A switchable cam that lifts passing rollers. It bolts to a 39 mm square yoke, which moves it up by 15 mm. Datum: the yoke's centre on its top face, x through the two screws; the yoke's sides lie at 45° to x.

- M5 screws at (±11, 0), 5 mm dowels at (0, ±11), entering the yoke by 4 mm.
- Rollers 20 mm in diameter and 6 mm wide circle about (1, 64) at a mean radius of 52 mm, towards +x.
- With the yoke up, free rollers run 13 mm above the datum. Lift them by at least 10 mm on a 42° slope with rounded ends; they may drop freely behind it.
- With the yoke down, stay at least 2 mm below them, so no higher than 26 mm.
- 147 N of roller weight with 132 N across, or an estimated 1.3 kN down on the top in hard landings.
- Replaced when worn, without realigning. 1,500 a year.

The rollers rub the same narrow track on every pass, so the plate is C45 steel with the ramp induction hardened. It is milled from a block in four set-ups and phosphated.

A curved finger follows the rollers' circle. It is 7.5 mm wide, with an outer radius of 56 mm, so it reaches past a 6 mm roller on both sides. Yet it carries a roller across its full width only for a moment, on the rounding 3.5 mm below the top. The slope is cut straight, while the rollers' axles swing round (1, 64), so there a roller bears on its inner edge, with 0.2 to 0.8 mm of air under the outer one. Past that moment the outer edge bears, with up to 0.2 mm of air under the inner one, and the small flat on top misses the innermost 0.9 mm of the roller. Look for wear along the inner edge on the slope and along the outer edge near the top. On the 6 mm plate it starts as a 6 mm step, just below the free rollers, and climbs at 42° to 19 mm. The top is then 25 mm above the yoke: 12 mm of lift when up, 3 mm of clearance when down. The ramp's foot has a 16 mm radius, larger than the roller's, so the roller follows it without bridging.

Behind the top the finger falls straight back to the step, so the table may turn only one way.

The dowels are pressed 4 mm into ground holes and locate a new plate. A lug with a 5 mm cross hole hangs 1.5 mm clear of the yoke's side.

The part in build123d (millimetres):

```python
"""Jaw plate. Its underside lies on z = 0."""

from math import radians, sqrt, tan
from build123d import *

EDGE = 0.3  # edge break
DRILL_POINT = 140
M5 = (5, 0.8, 4.2)
TOOL_CIRCLE = 22  # two M5 and two dowel holes
DOWEL_D = 5
JAW_TURN = 45
JAW_T = 6
JAW_L = 53
JAW_FRONT, JAW_BACK = 22.5, 23  # from the line of the screws
CAM_AXIS = (1, 64)
SECTOR = 23.5  # half angle of the ring segment
JAW_BLEND_R = 10
JAW_SIDE = 19.7  # the clipped corner, from the yoke's centre
LUG_IN, LUG_OUT, LUG_H = 21, 27, 8
LUG_ROOT_R = 1
LUG_HOLE_X, LUG_HOLE_Z, LUG_HOLE_EDGE = -1.5, -4, 0.2
JAW_HOLE = 5.5
JAW_DOWEL_D, JAW_DOWEL_H = DOWEL_D - 0.02, 4  # press fit
JAW_DOWEL_DRILL = (4.8, JAW_DOWEL_H + 0.6)
CAM_R, CAM_W = 56, 7.5
CAM_ROOT_R = 0.5
STEP_H, TIP_H = 6, 19
RAMP_TURN = -10  # the ramp is straight across at this angle of the ring
RAMP_FOOT = -7  # where its slope meets the step, along the track
RAMP_ANGLE = 42
RAMP_FOOT_R, RAMP_TOP_R = 16, 10
DROP_X, DROP_ANGLE = 4.5, 17  # where the tip ends on the convex side
JAW_HOLES = [(s * TOOL_CIRCLE / 2, 0) for s in (-1, 1)]
JAW_DOWELS = [(y, x) for x, y in JAW_HOLES]


def point(d):
    """Height of a drill's point."""
    return d / 2 / tan(radians(DRILL_POINT / 2))


def turned(*outline):
    """A body of revolution about z from (diameter, z) corners."""
    with BuildPart(mode=Mode.PRIVATE) as body:
        with BuildSketch(Plane.XZ):
            Polygon(*[(d / 2, z) for d, z in outline], align=None)
        revolve(axis=Axis.Z)
    return body.part


def stepped_hole(*steps, lead=EDGE, blind=False):
    """The room of a hole that runs from z = 0 down through (diameter, depth) steps, with a lead-in."""
    outline, top = [(0, 0), (steps[0][0] + 2 * lead, 0)], lead
    for d, depth in steps:
        outline += [(d, -top), (d, -depth)]
        top = depth
    return turned(*outline, (0, -top - blind * point(d)))


def from_below(spots, z):
    return Locations(*[Location((x, y, z), (180, 0, 0)) for x, y in spots])


def jaw_outline():
    """A segment of the cam's ring, with corners clipped along the yoke's sides."""
    (x, y), half, slope = CAM_AXIS, JAW_L / 2, tan(radians(SECTOR))
    lug, side, knee = LUG_OUT * sqrt(2), JAW_SIDE * sqrt(2), y - half / slope
    with BuildSketch(mode=Mode.PRIVATE) as outline:
        Polygon((x - (y - JAW_FRONT) * slope, JAW_FRONT), (x - half, knee), (x - half, half - x - lug), (JAW_BACK - lug, -JAW_BACK),
                (side - JAW_BACK, -JAW_BACK), (x + half, x + half - side), (x + half, knee), (x + (y - JAW_FRONT) * slope, JAW_FRONT), align=None)
        fillet([v for v in vertices() if abs(v.Y - knee) < 0.01], JAW_BLEND_R)
    return outline.sketch


RAMP_PLACE = Pos(*CAM_AXIS, JAW_T) * Rot(Z=RAMP_TURN)  # x along the track
RAMP_CREST = RAMP_FOOT + (TIP_H - STEP_H) / tan(radians(RAMP_ANGLE))
DROP_PLACE = Pos(CAM_AXIS[0] + DROP_X, CAM_AXIS[1] - sqrt(CAM_R**2 - DROP_X**2), JAW_T + STEP_H) * Rot(Z=DROP_ANGLE)  # x away from the tip
LUG_PLACE = Rot(Z=-JAW_TURN)  # square to the yoke's sides

# Rollers of the host machine circle the cam's axis and ride up the finger
reach, inner, root = 2 * CAM_R, CAM_R - CAM_W, CAM_ROOT_R
with BuildPart() as jaw:
    extrude(jaw_outline().moved(Pos(Z=-LUG_H)), LUG_H + JAW_T)

    # The finger: a rib on the ring, with a fillet on each side
    with BuildSketch(Plane(Pos(*CAM_AXIS, JAW_T) * Plane.XZ.location)):
        with Locations((inner - root, 0)):
            Rectangle(CAM_W + 2 * root, TIP_H, align=Align.MIN)
        with Locations((inner - 2 * root, TIP_H), (CAM_R + 2 * root, TIP_H)):
            RectangleRounded(4 * root, 2 * TIP_H, root, mode=Mode.SUBTRACT)
    revolve(axis=Axis((*CAM_AXIS, 0), (0, 0, 1)), revolution_arc=-180)
    extrude(jaw_outline(), reach, both=True, mode=Mode.INTERSECT)

    # Step, ramp and tip
    with BuildSketch(Plane(RAMP_PLACE * Plane.XZ.location)):
        Polygon((-reach, STEP_H), (RAMP_FOOT, STEP_H), (RAMP_CREST, TIP_H), (reach, TIP_H), (reach, reach), (-reach, reach), align=None)
        for x, r in ((RAMP_FOOT, RAMP_FOOT_R), (RAMP_CREST, RAMP_TOP_R)):
            fillet([v for v in vertices() if abs(v.X - x) < 0.01], r)
    extrude(amount=reach, mode=Mode.SUBTRACT)

    # The drop behind the tip
    with BuildSketch(Plane(DROP_PLACE * Plane.XZ.location)):
        RectangleRounded(reach, reach, root, align=Align.MIN)
    extrude(amount=reach, both=True, mode=Mode.SUBTRACT)

    # The underside is cleared but for the lug
    with BuildSketch(Plane(LUG_PLACE * Plane.YZ.location)):
        with Locations((-LUG_IN, 0)):
            RectangleRounded(reach, reach, LUG_ROOT_R, align=(Align.MIN, Align.MAX))
    extrude(amount=reach, both=True, mode=Mode.SUBTRACT)
    with Locations(LUG_PLACE * Location((LUG_HOLE_X, -LUG_OUT, LUG_HOLE_Z), (90, 0, 0))):
        add(stepped_hole((M5[0], LUG_OUT - LUG_IN), lead=LUG_HOLE_EDGE), mode=Mode.SUBTRACT)

    with from_below(JAW_HOLES, 0):
        add(stepped_hole((JAW_HOLE, JAW_T)), mode=Mode.SUBTRACT)
    with from_below(JAW_DOWELS, 0):
        add(stepped_hole((JAW_DOWEL_D, JAW_DOWEL_H), JAW_DOWEL_DRILL), mode=Mode.SUBTRACT)

result = jaw.part
```
